- A cap for the rear of a 41 mm mower motor, and the end that shows. 20,000 a year.
- Datum: top of the lead grommet when fitted, z = 0, positive outward.
- Shell: 41 outside, 39 bore, ending at z = -0.5. A bead of silicone must stay 0.5 thick between shell and cover.
- Grommet at 0°, 21.4 wide; the cover must press it down by 0.9.
- End shield: face at z = -2.5, with two M2.5 threads at radius 14.7, at 90° and 270°. Screws 5 long, heads 5 wide and 2.1 high.
- A hub 20 wide reaches z = 0.7.
- Three screw heads, 3.8 wide, on a 34.8 circle at 60°, 180° and 300°, reach z = -0.5.
- IP53, sun, wet grass.

If the rim took the screws' force it would squeeze out the silicone. So two bosses reach down to the shield at z = -2.5 and carry the clamping, and the rim stops 0.5 above the shell while pressing the grommet to its height.

The cover is moulded in black PA6-GF30, stiff enough to hold the grommet down between two screws. It stands 2.5 high with a 1.5 top, which clears the hub by 0.3.

Each screw head sits in a 5.6 well on 2 mm of plastic, so 3 mm of screw is left for the thread and the head stays below the surface.

Two curved lips, 1.8 deep, centre the cover in the 39 bore. They are interrupted at the three screw heads and the grommet. The outer edge is rounded by 1, and the outer wall has 1° of draft.

The model, in build123d:

```python
"""Rear cover. z = 0 is the rim's face, which lies on the sealant and the grommet."""

from build123d import *

MOTOR_D = 41
MOTOR_END_AT = 125
COVER_AT = 122.5
SHIELD_D = 39
REAR_SHIELD_AT = 116.5
REAR_SHIELD_T = 3.5
COVER_WALL, COVER_EDGE_R, COVER_LIP_H = 1.5, 1, 1.8
COVER_SCREW_R = 14.7
COVER_SEAT_T = 2
COVER_BOSS_D = 8
COVER_WELL_D = 5.6
MOULD_DRAFT = 1

height, foot, lip = MOTOR_END_AT - COVER_AT, REAR_SHIELD_AT + REAR_SHIELD_T - COVER_AT, SHIELD_D / 2 - 0.1
with BuildPart() as cover:
    with BuildSketch():
        Circle(MOTOR_D / 2)
    extrude(amount=height, taper=MOULD_DRAFT)
    fillet(cover.edges().sort_by(Axis.Z)[-1], COVER_EDGE_R)
    with BuildSketch():
        Circle(lip - COVER_WALL + 0.3)
    extrude(amount=height - COVER_WALL, taper=5, mode=Mode.SUBTRACT)
    for middle in (120, 240):  # centring lips, clear of the screw heads and the grommet
        with BuildSketch():
            with BuildLine():
                path = CenterArc((0, 0), lip - 0.55, middle - 49, 98)
            SlotArc(path, 1.1)
        extrude(amount=-COVER_LIP_H, taper=2)
    with BuildSketch(Plane.XY.offset(height - COVER_WALL)):
        with PolarLocations(COVER_SCREW_R, 2, 90):
            Circle(COVER_BOSS_D / 2)
    extrude(amount=foot - height + COVER_WALL, taper=MOULD_DRAFT)
    with BuildSketch(Plane.XY.offset(height)):
        with PolarLocations(COVER_SCREW_R, 2, 90):
            Circle(COVER_WELL_D / 2)
    extrude(amount=foot + COVER_SEAT_T - height, taper=MOULD_DRAFT, mode=Mode.SUBTRACT)
    with PolarLocations(COVER_SCREW_R, 2, 90):
        Cylinder(2.9 / 2, 4 * height, mode=Mode.SUBTRACT)

result = cover.part
```
